Two concentric coils of a 10 kV transformer stand on supports like this one, on an earthed steel beam. Radii are from the axis of the coils' rounded end; heights are from the beam's top.

- Beam: 60 wide, its edges rounded by 8, so flat on top over the middle 44, with a hole of 16 on its middle line at radius 168. It crosses the support's radial line at 37° or 48°.
- Both coils end at height 45. The inner one's outside is at radius 145, the outer one's bore at 174 and its outside at 213.
- The support must keep the coils concentric within about 1 mm.
- An insulating cylinder between them, radius 158 to 161, reaches down to height 37 and needs a seat there.
- Each coil rests on a silicone pad 8 thick: 34 × 24 at radius 123 and 24 × 32 at radius 192, the first figure being radial. Under load the pads are 6 thick and bulge sideways.
- Load: up to 6.5 kN downward, at −25 to 155 °C.
- It must insulate, and stay within the outer coil's outside.
- 3600 a year.

The support has to insulate, carry steady pressure when hot and locate five neighbours, so it is one epoxy moulding. At 3600 a year, pressure gelation in a closed mould pays for itself, and every recess comes out of the mould. With upright walls the 43 deep body and the 19 deep groove would stick, so every wall has 1° of draft, each way from a parting line round the body's upper face: the body narrows by 0.75 a side toward the beam, and the groove opens from 4 at its floor to 4.7 at its mouth.

At its upper face the body runs from radius 100 to 212 and is 45 wide. It stands 43 high, which leaves 2 mm below the coils. Each pad sits 4 deep, so it is 6 thick when pressed. Only the last 1 mm of the recess fits the pad; above it there is 4 mm of room all round for the bulge.

A tab 13 high stands between the coils, with 0.5 of play to each at its foot, near which they would touch it, and a lead-in of 2. A groove through the tab, 6 deep in the body, seats the cylinder at height 37.

Underneath, a peg 15.5 across at its root and 8 long drops into the beam's hole. The inner pad lies partly beyond the beam's edge, and the body's height carries that overhang. Under the two pads, 6500 / (34 × 24 + 24 × 32) = 4.1 MPa.

The model, in OpenSCAD:

```openscad
// Lower block.

$fn = 360;

BEAM_H = 110;
LOW_BEAM_Z = 195;
LOW_BEAM_TOP = LOW_BEAM_Z + BEAM_H / 2;
COIL_Z = 295;
LV_R = 105;
LV_BUILD = 39;  // the inner coil's winding, outward from LV_R
BINDING_T = 1;
LV_OUT_R = LV_R + LV_BUILD + BINDING_T;
BARRIER_R = 158;
BARRIER_T = 3;
BARRIER_OVER = 8;
HV_BORE_R = 174;
BLOCK_W = 45;
BLOCK_IN = 100;
BLOCK_OUT = 212;
BLOCK_EDGE_R = 2;
BLOCK_SEAT_R = 168;  // peg, on the beam's centre line
// the pad under the outer coil
COIL_PAD_L = 24;
COIL_PAD_W = 32;
COIL_PAD_R = 192;
// the pad under the inner coil
LV_PAD_L = 34;
LV_PAD_W = 24;
LV_PAD_R = 123;
COIL_PAD_SUNK = 4;  // in its recess
BLOCK_GAP = 2;      // between block and coil, so a pad is squeezed by a quarter
COIL_PAD_ROOM = 4;  // all round, for its bulge
COIL_PAD_SEAT = 1;  // the depth of the seat that locates it
LOW_BLOCK_H = COIL_Z - BLOCK_GAP - LOW_BEAM_TOP;
BLOCK_TAB_H = 13;
BLOCK_LEAD_IN = 2;
BLOCK_PLAY = 0.5;
PEG_D = 15.5;
PEG_H = 8;
PEG_CHAMFER = 1;
DRAFT = 1;  // degrees, each way from the mould's parting line at z = 0

eps = 0.01;

// how far a drafted wall leans over this height
function lean(height) = height * tan(DRAFT);

// the outer walls of body and tab: widest at the parting line, and drafted down and up from it
module outline(height) {
    top = BLOCK_TAB_H + 1;
    translate([(BLOCK_IN + BLOCK_OUT) / 2, 0, 0])
        hull()
            for (x = [-1, 1], y = [-1, 1])
                translate([x * ((BLOCK_OUT - BLOCK_IN) / 2 - BLOCK_EDGE_R), y * (BLOCK_W / 2 - BLOCK_EDGE_R), 0])
                    rotate_extrude()
                        polygon([
                            [0, -height],
                            [BLOCK_EDGE_R - lean(height), -height],
                            [BLOCK_EDGE_R, 0],
                            [BLOCK_EDGE_R - lean(top), top],
                            [0, top]
                        ]);
}

// the tab that sets the gap between the coils, as a full ring
module tab() {
    inner = LV_OUT_R + BLOCK_PLAY;
    outer = HV_BORE_R - BLOCK_PLAY;
    shoulder = BLOCK_TAB_H - BLOCK_LEAD_IN;
    rotate_extrude()
        polygon([
            [inner, -1],
            [outer, -1],
            [outer, 0],
            [outer - lean(shoulder), shoulder],
            [outer - lean(shoulder) - BLOCK_LEAD_IN, BLOCK_TAB_H],
            [inner + lean(shoulder) + BLOCK_LEAD_IN, BLOCK_TAB_H],
            [inner + lean(shoulder), shoulder],
            [inner, 0]
        ]);
}

module pad_recess(length, width, r, room, depth) {
    floor_l = length + 2 * room;
    floor_w = width + 2 * room;
    flare = 2 * lean(depth + eps);
    translate([r, 0, -depth])
        linear_extrude(depth + eps, scale = [1 + flare / floor_l, 1 + flare / floor_w], slices = 1)
            square([floor_l, floor_w], center = true);
}

// A block along +x from a coil's centre. Its face toward the coil is z = 0 and looks up.
module block(height, groove) {
    groove_in = BARRIER_R - BLOCK_PLAY;
    groove_out = BARRIER_R + BARRIER_T + BLOCK_PLAY;
    mouth = BLOCK_TAB_H + eps;
    difference() {
        intersection() {
            outline(height);
            union() {
                translate([0, 0, -height - 1])
                    linear_extrude(height + 1)
                        square(3 * BLOCK_OUT, center = true);
                tab();
            }
        }

        // the barrier's groove, which opens from its floor to its mouth
        rotate_extrude()
            polygon([
                [groove_in, -groove],
                [groove_out, -groove],
                [groove_out + lean(groove + mouth), mouth],
                [groove_in - lean(groove + mouth), mouth]
            ]);

        // the pads' recesses, then their seats
        for (cut = [[COIL_PAD_ROOM, COIL_PAD_SUNK - COIL_PAD_SEAT], [0, COIL_PAD_SUNK]]) {
            pad_recess(LV_PAD_L, LV_PAD_W, LV_PAD_R, cut[0], cut[1]);
            pad_recess(COIL_PAD_L, COIL_PAD_W, COIL_PAD_R, cut[0], cut[1]);
        }
    }
}

module peg() {
    tip = PEG_D / 2 - lean(PEG_H - PEG_CHAMFER);
    rotate_extrude()
        polygon([
            [0, -PEG_H],
            [tip - PEG_CHAMFER, -PEG_H],
            [tip, -PEG_H + PEG_CHAMFER],
            [PEG_D / 2, 0],
            [PEG_D / 2, 1],
            [0, 1]
        ]);
}

union() {
    block(LOW_BLOCK_H, BARRIER_OVER - BLOCK_GAP);
    translate([BLOCK_SEAT_R, 0, -LOW_BLOCK_H])
        peg();
}
```
